- Closes the underside of a hand sprayer's body, and holds the inlet valve, the suction tube and an air vent.
- Datum: the body's bottom face; z up.
- Body: polypropylene, 20 mm bore from below. In its centre a 7 mm socket runs from z 21 to a roof at z 24.5.
- Valve: a loose 4 mm steel ball that lifts 1 mm to that roof.
- Bottle: glass rim at z -2.2, outside 25 mm, bore 18.5 mm, under a 1.5 mm soft gasket squeezed to 1 mm. A screwed ring with a 22.8 mm eye presses down from z 0; its bore is 25.4 mm.
- Suction tube: 4 mm outside, pushed in from below.
- Vent: a bought duckbill, 3.2 mm body, 4.6 mm flange, opening into the neck.
- Loads: 4 bar in the socket, which pushes down with 15 N, and 8.3 N from a full bottle. It is never taken out again.
- 100,000 a year.

The joint to the body must be strong, tight and permanent, so I use the body's own material, PP, and weld it ultrasonically. A step on the plug, 0.25 mm proud and 1.5 mm long, melts into the bore all round. That gives about 94 mm² for 24 N, or 0.25 MPa.

A 25.2 mm flange, 1.2 mm thick, takes the ring's pressure on 1.2 mm all round and passes it to the gasket. Under it an 18 mm skirt centres the case in the neck.

The central stem is 7.09 mm thick, with a bead that seals in the socket. It carries the ball on a 90° cone, in a 5 mm cup that lets water pass. Below, an 8 mm deep socket of 3.91 mm grips the suction tube, with a bead of its own.

A 3 mm hole, 6.2 mm off centre, holds the duckbill. The mould parts at the flange, and its two core pins meet under the ball's seat.

CAD program (OpenSCAD, mm):

```openscad
// Valve case.

$fn = 96;

CORE_DRAFT = 0.6;
WALL = 1.2;
// on the diameter: pressed fits, the beads that seal them, running fits
TIGHT = 0.09;
BITE = 0.25;
PLAY = 0.2;
PLUG_D = 20;
PLUG_H = 5;
SEAT_L = 2.9;
// a step on the valve case melts into the body's bore all round (ultrasonic shear weld)
SHEAR = 0.25;
SHEAR_L = 1.5;
SOCKET_D = 7;
SOCKET_Z = 21;
SOCKET_ROOF = 24.5;
BALL_D = 4;
BALL_LIFT = 1;
CASE_D = 25.2;
CASE_T = 1.2;
CASE_FLOOR = 1.8;
SKIRT_D = 18;
SKIRT_T = 0.9;
SKIRT_H = 3.5;
CUP_D = 5;
SEAT_D = 2.4;
VENT_X = -6.2;
VENT_D = 3.2;
TUBE_D = 4;
TUBE_GRIP = 8;
TUBE_SEAT = 6;
INLET_BALL_Z = SOCKET_ROOF - BALL_LIFT - BALL_D / 2;
INLET_SEAT = INLET_BALL_Z - BALL_D / sqrt(2); // where its 90 degree cone would close
eps = 0.01;

// What a drafted core loses in radius over a length.
function lean(length) = length * tan(CORE_DRAFT);

// The outline of a ring round a pressed fit of size d, going up the shaft (way 1) or down the socket (way -1).
function bead(d, z, way = 1) =
    let (foot = (d + way * TIGHT) / 2, crest = (d + way * BITE) / 2)
    [[foot, z - way * 0.5], [crest, z], [foot, z + way * 0.5]];

plug = PLUG_D / 2;
stem = (SOCKET_D + TIGHT) / 2;
grip = (TUBE_D - TIGHT) / 2;
skirt = SKIRT_D / 2;
top = SOCKET_ROOF - PLAY;
bottom = -CASE_T - SKIRT_H;
floor_z = CASE_FLOOR - CASE_T;
tube_end = bottom + TUBE_GRIP;

module case() {
    rotate_extrude()
        polygon([
            [CASE_D / 2, -CASE_T],
            [CASE_D / 2, 0],
            [plug + SHEAR, 0],
            [plug + SHEAR, SHEAR_L],
            [plug - 0.03, SHEAR_L],
            [plug - 0.15, PLUG_H],
            [plug - 1.2, PLUG_H],
            [plug - 1.2 - lean(PLUG_H), floor_z],
            [stem + lean(SOCKET_Z), floor_z],
            [stem, SOCKET_Z],
            each bead(SOCKET_D, SOCKET_Z + SEAT_L / 2),
            [stem, SOCKET_Z + SEAT_L],
            [stem - 0.2, top],
            [CUP_D / 2 + 0.05, top],
            [CUP_D / 2, INLET_SEAT + CUP_D / 2],
            [SEAT_D / 2, INLET_SEAT + SEAT_D / 2],
            [SEAT_D / 2 + lean(INLET_SEAT), tube_end],
            [grip, tube_end],
            each bead(TUBE_D, tube_end - TUBE_SEAT / 2, -1),
            [grip, tube_end - TUBE_SEAT],
            [grip + 0.15, bottom],
            [grip + WALL, bottom],
            [grip + WALL + 0.1, -CASE_T],
            [skirt - SKIRT_T, -CASE_T],
            [skirt - SKIRT_T + 0.05, bottom],
            [skirt - 0.05, bottom],
            [skirt, -CASE_T]
        ]);
}

module vent() {
    translate([VENT_X, 0, -CASE_T - eps])
        cylinder(
            h = CASE_FLOOR + 2 * eps,
            r1 = (VENT_D - PLAY) / 2 + lean(CASE_FLOOR + eps),
            r2 = (VENT_D - PLAY) / 2 - lean(eps)
        );
}

difference() {
    case();
    vent();
}
```
